A servo motor's rotor shaft drives the load at up to 5000 rpm and 9.54 Nm, bearing 490 N across it at +26.5 mm and 98 N along it; positions are in mm from the mounting face, positive toward the load. The driven hub needs 22 h6 from +8 to +45, a keyway for an 8 mm key, 32 long, 4 deep and open at the tip, and M6 20 deep; a 25 mm lip seal runs from 0 to +7, a 25 mm bearing sits from -3 to -18 and must hold the shaft both ways, a 28 mm bore rotor core with end rings fills -26 to -80, and a 17 mm bearing sits from -89 to -101. Beyond a 14.6 mm passage, an encoder hub with an 8 mm bore seats on a shoulder at -112 and is clamped by an M3 screw; 20,000 a year.

The seats step down both ways from one collar, so the shaft is turned from C45 bar in two chuckings, hardened under the lip seal, then ground on all seats.

The collar, 31 mm across and 8 long, stops the front bearing on one side and the rotor core on the other. A circlip in a 23.9 mm groove holds the bearing's front. The journals are 25.01 and 17.01 mm for a light press. The core seat is 28.05 mm, since it must carry the torque by its grip.

With bearing centres 84.5 mm apart, the rear reaction is 490 x 37 / 84.5 = 215 N. The highest bending stress is then 11.8 MPa, at the middle of the front bearing. The key's flank sees about 14 MPa at peak torque. So the bores, not strength, set the diameters.

Reliefs 1.3 mm wide and 0.3 deep let the wheel run out at the bearing, core and encoder shoulders.

At 5000 rpm the seal's track passes the lip at 3.14 x 0.025 x 5000 / 60 = 6.5 m/s, and plain C45 would wear to a groove there and leak. So before grinding, it is induction-hardened to 55 HRC from 0 to +7, deep enough to leave at least 0.3 mm of hard skin once ground.

The model, in OpenSCAD:

```openscad
// Shaft.

$fn = 96;
eps = 0.01;

LEAD_IN = 0.5;
FRONT_THICK = 14;
HOUSING_LENGTH = 84;
FRONT_BEARING = [25, 52, 15, 33.6];  // 6205: bore, outside, width, outside of the inner ring
REAR_BEARING = [17, 40, 12, 24.4];  // 6203
FRONT_BEARING_Z = -3;
FRONT_RING_Z = FRONT_BEARING_Z - FRONT_BEARING[2];
REAR_SEAT_FLOOR = 5;
WAVE_GAP = 2;
SHAFT_D = 22;
SHAFT_TIP = 45;
SHAFT_USABLE = 37;
SHOULDER_Z = SHAFT_TIP - SHAFT_USABLE;
KEY_WIDTH = 8;
KEYWAY_WIDTH = KEY_WIDTH - 0.03;  // P9
KEYWAY_LENGTH = 32;
KEYWAY_DEPTH = 4;
TIP_THREAD = [6, 20];
BEARING_FIT = 0.01;  // k5 journals
CLIP_GROOVE = [23.9, 1.3];  // DIN 471, 25 x 1.2
COLLAR_D = 31;
CORE_SEAT_D = 28;
CORE_FIT = 0.05;
NECK_D = 22;
TAIL_D = 14;
STUB_D = 8;
STUB_Z = -112;
STUB_LENGTH = 11;
STUB_THREAD = [3, 6.5];
UNDERCUT = [1.3, 0.3];  // width and depth of the grinding reliefs
STACK_Z = -30;
SHEET = 0.5;
SHEETS = 92;
STACK = SHEET * SHEETS;
BALANCE_THICK = 4;
HOUSING_END_Z = -FRONT_THICK - HOUSING_LENGTH;
REAR_BEARING_Z = HOUSING_END_Z - REAR_SEAT_FLOOR + WAVE_GAP + REAR_BEARING[2];
COLLAR_Z = STACK_Z + BALANCE_THICK;
NECK_Z = STACK_Z - STACK - BALANCE_THICK;

function lean(depth, angle) = depth * tan(angle);

TAP_DRILL = [[2, 1.6], [2.5, 2.05], [3, 2.5], [4, 3.3], [6, 5]];

// A blind thread is drilled three pitches deeper than it is tapped.
function drill_depth(d, depth) = depth + 3 * (d - lookup(d, TAP_DRILL));

// A blind tapped hole, from z = 0 downward, ending in the drill's point.
module tapped_hole(d, depth) {
    core = lookup(d, TAP_DRILL) / 2;
    bottom = -drill_depth(d, depth);
    rotate_extrude()
        polygon([[0, eps], [d / 2, eps], [d / 2, -depth], [core, -depth],
                 [core, bottom], [0, bottom - lean(core, 20)]]);
}

// What is ground, as [diameter, from, to]: output, front journal and seal track, core seat, rear journal, encoder stub.
shaft_seats = [
    [SHAFT_D - 0.006, SHOULDER_Z, SHAFT_TIP],
    [FRONT_BEARING[0] + BEARING_FIT, FRONT_RING_Z, SHOULDER_Z],
    [CORE_SEAT_D + CORE_FIT, NECK_Z - 1.5, COLLAR_Z],
    [REAR_BEARING[0] + BEARING_FIT, REAR_BEARING_Z - REAR_BEARING[2] - 0.5, REAR_BEARING_Z],
    [STUB_D - 0.01, STUB_Z - STUB_LENGTH, STUB_Z]
];

// The shaft's outline from tip to tail, as [radius, z].
function shaft_points() =
    let (
        out = shaft_seats[0][0] / 2,
        front = shaft_seats[1][0] / 2,
        core = shaft_seats[2][0] / 2,
        core_end = shaft_seats[2][1],
        rear = shaft_seats[3][0] / 2,
        rear_end = shaft_seats[3][1],
        stub = shaft_seats[4][0] / 2,
        stub_end = shaft_seats[4][1],
        collar = COLLAR_D / 2,
        neck = NECK_D / 2,
        tail = TAIL_D / 2
    )
    [
        [out - 1, SHAFT_TIP], [out, SHAFT_TIP - 1], [out, SHOULDER_Z],
        [front - 0.6, SHOULDER_Z], [front, SHOULDER_Z - 1.2], [front, FRONT_RING_Z],
        [collar, FRONT_RING_Z], [collar, COLLAR_Z],
        [core, COLLAR_Z], [core, NECK_Z], [core - LEAD_IN, core_end],
        [neck, core_end], [neck, REAR_BEARING_Z],
        [rear, REAR_BEARING_Z], [rear, rear_end + LEAD_IN], [rear - LEAD_IN, rear_end],
        [tail, rear_end], [tail, STUB_Z],
        [stub, STUB_Z], [stub, stub_end + LEAD_IN], [stub - LEAD_IN, stub_end]
    ];

// The circlip's groove and the grinding reliefs, as [diameter of the seat, from, to, diameter of the root].
function shaft_reliefs() =
    let (
        width = UNDERCUT[0],
        depth = UNDERCUT[1],
        front = shaft_seats[1][0],
        shoulder = shaft_seats[1][1]
    )
    [
        [front, FRONT_BEARING_Z, FRONT_BEARING_Z + CLIP_GROOVE[1], CLIP_GROOVE[0]],
        [front, shoulder, shoulder + width, front - 2 * depth],
        for (i = [2 : 4])
            let (d = shaft_seats[i][0], stop = shaft_seats[i][2])
            [d, stop - width, stop, d - 2 * depth]
    ];

// Round at the shoulder's end, square at the tip, where it runs out along +y.
module key_outline(length, width) {
    translate([0, KEY_WIDTH / 2]) {
        circle(d = width);
        translate([-width / 2, 0])
            square([width, length - KEY_WIDTH / 2 + eps]);
    }
}

// Half a section about Z, with the grooves cut in.
module shaft_section() {
    difference() {
        polygon([[0, SHAFT_TIP], each shaft_points(), [0, end]]);
        for (r = shaft_reliefs())
            translate([r[3] / 2, r[1]])
                square([(r[0] + 0.5 - r[3]) / 2, r[2] - r[1]]);
    }
}

end = STUB_Z - STUB_LENGTH;

// The seal's track, from z = 0 to 7, is induction-hardened to 55 HRC before grinding
difference() {
    rotate_extrude() shaft_section();

    // Keyway
    translate([SHAFT_D / 2 - KEYWAY_DEPTH, 0, SHAFT_TIP - KEYWAY_LENGTH])
        rotate([90, 0, 90])
            linear_extrude(KEYWAY_DEPTH + eps)
                key_outline(KEYWAY_LENGTH, KEYWAY_WIDTH);

    // Threads in the tip and the stub
    translate([0, 0, SHAFT_TIP])
        tapped_hole(TIP_THREAD[0], TIP_THREAD[1]);
    translate([0, 0, end])
        rotate([180, 0, 0])
            tapped_hole(STUB_THREAD[0], STUB_THREAD[1]);
}
```
